- Screw of a bench vise: turned by a sliding handle, it pushes the jaw shut and draws it open.
- Datum: the face that pushes the jaw, positive towards the tail.
- Jaw: the face bears on a 32 mm washer with a 22.6 mm hole; behind that is a 23 mm hole. In front is a 42 mm pocket.
- A retaining plate with a 25 mm open slot stands from -7.5 to -12.3 mm. The jaw's front ends at about -12.5 mm.
- Nut: right-hand 7/8 in Acme, six threads an inch, 45 mm long. It starts at 85 mm with the jaws shut and at 250 mm fully open, where 40 mm must be engaged. Shut, the space beyond ends at 341 mm.
- Handle: 13 mm rod, with 27 mm rubber rings at its ends that must clear the jaw.
- Loads: 60 N m from the handle, 17 kN of pull. 3,000 a year.

The nut needs 40 mm of screw at full opening, which sets the length at 290 mm. The thread starts at 75 mm, so it already fills the nut when shut. A relief 17.2 mm in diameter lets the threading tool run out. It is the weakest section, and 17 kN / 232 mm2 = 73 MPa of tension, beside the twist.

I make it of C45, forged, because the head is nearly twice the shank's diameter and turning that from bar would waste much of it. Head, shank and thread are then turned.

The collar is 40 mm across and 7 mm thick. A groove 6.5 mm wide and 24 mm in diameter takes the retaining plate with play on both sides. The head is 36 mm long, with a 13.5 mm cross hole at -33.5 mm. There the rubber rings clear the jaw by about 7 mm. Zinc plating protects the head, which hands touch.

CAD program (CadQuery, mm):

```python
"""Spindle."""

from math import radians, tan
import cadquery as cq

ACME_D, LEAD, FLANK = 22.225, 25.4 / 6, 14.5
ACME_DEPTH = 2.35
ACME_TIP = 1.55
SHANK_L, THREAD_X, RELIEF_W, RELIEF_D = 290, 75, 8, 17.2
HEAD_D, HEAD_L, HEAD_CHAMFER, HANDLE_IN = 40, 36, 2, 16
COLLAR_T, GROOVE_W, GROOVE_D = 7, 6.5, 24
HANDLE_HOLE = 13.5
HEAD_END = -COLLAR_T - GROOVE_W - HEAD_L
HANDLE_X = HEAD_END + HANDLE_IN
SCREW_START = THREAD_X - RELIEF_W / 2


def acme(root_r, depth, start, length):
    """The turns of a right-hand Acme groove about x. depth is positive for a screw, negative for a nut."""
    reach = depth * 1.1
    mouth = ACME_TIP / 2 + abs(reach) * tan(radians(FLANK))
    turn = (
        cq.Workplane("XZ")
        .polyline([(root_r, -ACME_TIP / 2), (root_r + reach, -mouth), (root_r + reach, mouth), (root_r, ACME_TIP / 2)])
        .close()
        .sweep(cq.Wire.makeHelix(LEAD, LEAD, root_r), isFrenet=True)
        .val()
    )
    return cq.Workplane("YZ").newObject([
        turn.moved(cq.Location(cq.Plane.named("YZ", (start + k * LEAD, 0, 0))))
        for k in range(int(length / LEAD) + 1)
    ])


head, neck, shank, root = HEAD_D / 2, GROOVE_D / 2, ACME_D / 2, RELIEF_D / 2
spindle = (
    cq.Workplane("XZ")
    .polyline([
        (HEAD_END, 0), (HEAD_END, head - HEAD_CHAMFER), (HEAD_END + HEAD_CHAMFER, head), (HEAD_END + HEAD_L, head),
        (HEAD_END + HEAD_L, neck), (-COLLAR_T, neck), (-COLLAR_T, head), (0, head), (0, shank),
        (THREAD_X - RELIEF_W, shank), (THREAD_X - RELIEF_W, root), (THREAD_X, root), (THREAD_X, shank),
        (SHANK_L - shank + root, shank), (SHANK_L, root), (SHANK_L, 0),
    ])
    .close()
    .revolve(360, (0, 0, 0), (1, 0, 0))
)
handle_hole = cq.Workplane("XZ", origin=(HANDLE_X, 0, 0)).circle(HANDLE_HOLE / 2).extrude(HEAD_D, both=True)
spindle = spindle.cut(handle_hole)
spindle = spindle.cut(acme(shank - ACME_DEPTH, ACME_DEPTH, SCREW_START, SHANK_L - SCREW_START))

result = spindle
```
